One end of a blow air chamber needs a closure through which a 14 mm stretch rod slides. The chamber is a tube, 80 mm outside and 55 mm inside, and its end face is the datum. Four M8 holes are tapped in it on a 33.75 mm radius, 90 degrees apart. Inside, the air inlet opens through the tube's wall from 9.5 to 30.5 mm ahead of the datum and must stay free, and a moving head comes within 33 mm. Air at 41.4 bar pushes the closure outward with 9.2 kN. The rod must be guided, sealed against this pressure and wiped clean from outside, and the wiper must be replaceable without taking the closure off. Make 400 a year.

Rod seal and guide need more length than a plate has, so the cap reaches inward. A spigot of 54.85 mm centres it and carries the O-ring, but is only 8.5 mm long, short of the inlet. From there a slim boss, 32 mm across, goes on to 24.5 mm and leaves 11.5 mm all round for the air.

The boss has a 6.5 mm groove for a U-cup near its front, then a 17 mm seat for a guide bushing. The wiper sits in a 22 mm recess from outside, held by a snap ring. A slot 32 x 6 mm across the recess lets a tool lever both out.

The plate is 10 mm thick. Each screw carries about 2.3 kN; beside its 8.4 mm hole only 2 mm of rim is left, which I accept because the spigot takes any side load. It is turned from 6061-T6, milled and clear anodised.

The part in CadQuery (millimetres):

```python
"""Cap."""

from math import cos, radians, sin
import cadquery as cq

STRETCH_ROD = 14
M8_CLOSE = 8.4
BLOW_BORE = 55
CUP_L = 6
CUP_ROOM = 0.5
CUP_GROOVE = CUP_L + CUP_ROOM
SPIGOT_PLAY = 0.15  # the anodic coats on cap and tube take up to 0.06 of it
BUSH_PLAY, BUSH_GRIP = 0.35, 0.1  # pressing in and the coats close a bushing's play to about 0.2
EDGE = 0.5
TUBE_D = 80
CAP_BOLT_R = 33.75
CAP_BOLT_ANGLE = 25
CAP_BOLTS = [(CAP_BOLT_R * sin(a), CAP_BOLT_R * cos(a)) for a in (radians(CAP_BOLT_ANGLE + 90 * k) for k in range(4))]
CAP_T = 10
CAP_SPIGOT_D, CAP_SPIGOT_L, CAP_BOSS_D, CAP_BOSS_X = BLOW_BORE - SPIGOT_PLAY, 8.5, 32, -24.5
CAP_GROOVE = (-6.3, 2.65, 52)
GLAND_D = 22.5
CAP_SEAT = 17
WIPER_D = 22
WIPER_X = 2
WIPER_L = 5
CAP_SEAL_GROOVE = (CAP_BOSS_X + 2, CUP_GROOVE, STRETCH_ROD + 10)
CAP_RING_GROOVE = (WIPER_X + WIPER_L, 1.1, 22.6)  # snap ring SB 22, which has no lugs to touch the stretch rod
CAP_BUSH = dict(bore=STRETCH_ROD + BUSH_PLAY, outside=CAP_SEAT + BUSH_GRIP, length=16, flange=GLAND_D - 1, flange_t=1.5)
CAP_BUSH_X = CAP_SEAL_GROOVE[0] + CUP_GROOVE + CAP_BUSH["flange_t"]
PRY_W, PRY_L, PRY_DEPTH = 6, 32, 4.5  # slot for levering out ring and wiper
CAP_FRONT = [(CAP_BOSS_X, CAP_BOSS_D - 2), (CAP_BOSS_X + 1, CAP_BOSS_D), (-CAP_SPIGOT_L, CAP_BOSS_D),
             (-CAP_SPIGOT_L, CAP_SPIGOT_D - 2 * EDGE), (EDGE - CAP_SPIGOT_L, CAP_SPIGOT_D), (0, CAP_SPIGOT_D),
             (0, TUBE_D - 2 * EDGE), (EDGE, TUBE_D)]
CAP_REAR = [(CAP_T - EDGE, TUBE_D), (CAP_T, TUBE_D - 2 * EDGE)]
CAP_GLAND = [(CAP_BOSS_X, GLAND_D + 2 * EDGE), (CAP_BOSS_X + EDGE, GLAND_D), (CAP_BUSH_X, GLAND_D),
             (CAP_BUSH_X, CAP_SEAT + 2 * EDGE), (CAP_BUSH_X + EDGE, CAP_SEAT)]
CAP_WIPER_BORE = [(WIPER_X, CAP_SEAT), (WIPER_X, WIPER_D), (CAP_T - EDGE, WIPER_D), (CAP_T, WIPER_D + 2 * EDGE)]


def section(profile):
    """Half the section of a round piece, to be revolved about x."""
    return cq.Workplane("XY").polyline([(x, d / 2) for x, d in profile]).close()


def cut_grooves(body, grooves, from_d):
    for x, width, d in grooves:
        groove = section([(x, d), (x + width, d), (x + width, from_d), (x, from_d)])
        body = body.cut(groove.revolve(360, (0, 0, 0), (1, 0, 0)))
    return body


cap = section(CAP_FRONT + CAP_REAR + (CAP_GLAND + CAP_WIPER_BORE)[::-1]).revolve(360, (0, 0, 0), (1, 0, 0))
cap = cut_grooves(cap, [CAP_GROOVE], TUBE_D)
cap = cut_grooves(cap, [CAP_SEAL_GROOVE, CAP_RING_GROOVE], STRETCH_ROD)

rear = cq.Workplane("YZ", origin=(CAP_T, 0, 0))
cap = cap.copyWorkplane(rear).pushPoints(CAP_BOLTS).hole(M8_CLOSE, CAP_T)
cap = cap.copyWorkplane(rear).slot2D(PRY_L, PRY_W, 90).cutBlind(-PRY_DEPTH)

result = cap
```
